In a small pesticide pump the motor drives the impeller by magnets, and this part is the wall between the wet and the dry side, against 3 bar. Measured from the pump head's flat face, the wet magnet (20 mm in diameter) turns between 2 and 18 mm and its sleeve ends at 19.7 mm, a fixed 3 mm spindle ends at 24.2 mm and needs support there, and outside turns a magnet cup with a bore of 27.2 mm and its floor at 27.5 mm. An O-ring of 44 x 2 mm in the head seals against the part, three 3.5 mm screws on a 60 mm circle clamp it under the motor's flange, and 60,000 are needed a year.

The wall must not conduct, or the turning magnets would heat it and lose torque. It must also resist pesticide, so I mould it in PP-GF30. Every millimetre between the magnets weakens the coupling. The shell is therefore about 1.5 mm thick: 26 mm outside, which leaves at least 0.6 mm to the cup, and 23 mm inside. At 3 bar the hoop stress is 0.3 x 12.2 / 1.5 = 2.4 MPa.

The closed end is 2 mm thick. A boss on it, 8 mm across, holds the spindle in a pocket 4.5 mm deep and ends 1.5 mm short of the cup's floor.

A flat flange, 54 mm across and 2.5 mm thick, covers the O-ring. Pressure inside the ring pushes with about 500 N, or 167 N for each screw. Three small lugs carry the screw holes. The part draws straight from its mould, with no slides.

CAD program (CadQuery, mm):

```python
"""Pump can. The closed shell between the wet and the dry magnet."""

import cadquery as cq

PUMP_PCD = 60

profile = (
    cq.Sketch()
    .polygon([(0, 0), (27, 0), (26.9, 2.5), (13, 2.5), (12.8, 22), (4, 22), (3.9, 26), (0, 26), (0, 0)])
    .vertices(cq.selectors.NearestToPointSelector((13, 2.5, 0)))
    .fillet(1)
    .reset()
    .vertices(cq.selectors.NearestToPointSelector((12.8, 22, 0)))
    .fillet(2)
    .reset()
    .vertices(cq.selectors.NearestToPointSelector((4, 22, 0)))
    .fillet(1)
    .reset()
)
part = cq.Workplane("XZ").placeSketch(profile).revolve(360, (0, 0, 0), (0, 1, 0))

pump_screws = cq.Workplane("XY").polarArray(PUMP_PCD / 2, 60, 360, 3)
part = part.union(pump_screws.circle(9 / 2).extrude(2.5, taper=1))

bore = cq.Workplane("XY").circle(23 / 2).extrude(20, taper=0.6).faces(">Z").edges().fillet(1)
part = part.cut(bore)
part = part.cut(cq.Workplane("XY", origin=(0, 0, 20)).circle(3.1 / 2).extrude(4.5))
part = part.cut(pump_screws.circle(3.8 / 2).extrude(2.5))

result = part
```
